Concrete rubble and limestone slide down a sloping plate onto the crusher's rotor. We need the replaceable surface that takes this wear: lumps up to 500 mm, 250 t/h, with nothing standing up for rock to catch.

Datum is the centre of the plate's upper face. The plate slopes at 36°, is 830 long down the slope and 40 thick. It has four 26 holes for M24 x 70 screws, 270 up and down the slope and 400 to either side, reachable from beneath. The side walls' liners stand 580 to either side.

The rotor's axis lies 979 down the slope and 192 above the plate's face, measured square to it. Its bars sweep a radius of 551 and must not touch.

The part is changed on site with a hook that lifts 300 kg. Quantity: 40 a year.

This is a flat plate of 450 HB wear steel, 830 x 1,140 x 30, thermally cut. It needs no bends, which suits so hard a steel.

- **Screws:** the four holes are tapped M24 right through. The screws come from beneath and end flush with the worn face, since 40 + 30 = 70. No head lies in the path of the rock.
- **Thickness:** 30 gives each screw a full 30 of thread. The plate weighs 0.83 × 1.14 × 0.03 × 7,850 = 223 kg, within the hook's 300. At 45 thick it would weigh 334 kg.
- **Width:** 1,140 leaves 10 to the liner on each side, so it can be lifted straight out.
- **Lifting:** at 36° the plate slides towards the rotor once its screws are out. So one lower screw stays tight while the other three make way for M24 swivel lifting eyes, screwed in from above. A three-leg chain joins them to the hook, which stands above the liner's middle, and each leg is shortened until it is taut. Only then does the last screw come out, and the liner lifts off at the slope at which it lies. Hung by its upper holes alone, it would push its foot into the rotor. A new liner goes in the same way, with that lower screw first.
- **Length:** it ends with the plate beneath, which leaves about 35 to the sweeping bars.

Outline and holes are symmetrical, so a liner that is worn at its lower end can be turned end for end. Each screw then goes back into the liner hole that it came from, because it has worn down with it: a new one of 70 would stand up there by the depth of the wear.

The model, in FreeCAD:

```python
"""Feed liner."""

import FreeCAD as App
import Part
from FreeCAD import Vector


def grid(us, vs):
    return [(u, v) for u in us for v in vs]


def about(half, middle=0):
    return (middle - half, middle + half)


M24 = 24
ROTOR_WIDTH = 1140
FEED_HALF = 415
FEED_BOLTS = grid(about(270), about(400))
FEED_LINER_OUTLINE = (*about(FEED_HALF), *about(ROTOR_WIDTH / 2))
FEED_LINER_T = 30

u0, u1, v0, v1 = FEED_LINER_OUTLINE
part = Part.makeBox(u1 - u0, v1 - v0, FEED_LINER_T, Vector(u0, v0, 0))
holes = [Part.makeCylinder(M24 / 2, FEED_LINER_T, Vector(u, v, 0)) for u, v in FEED_BOLTS]

result = part.cut(holes)
Part.show(result)
```
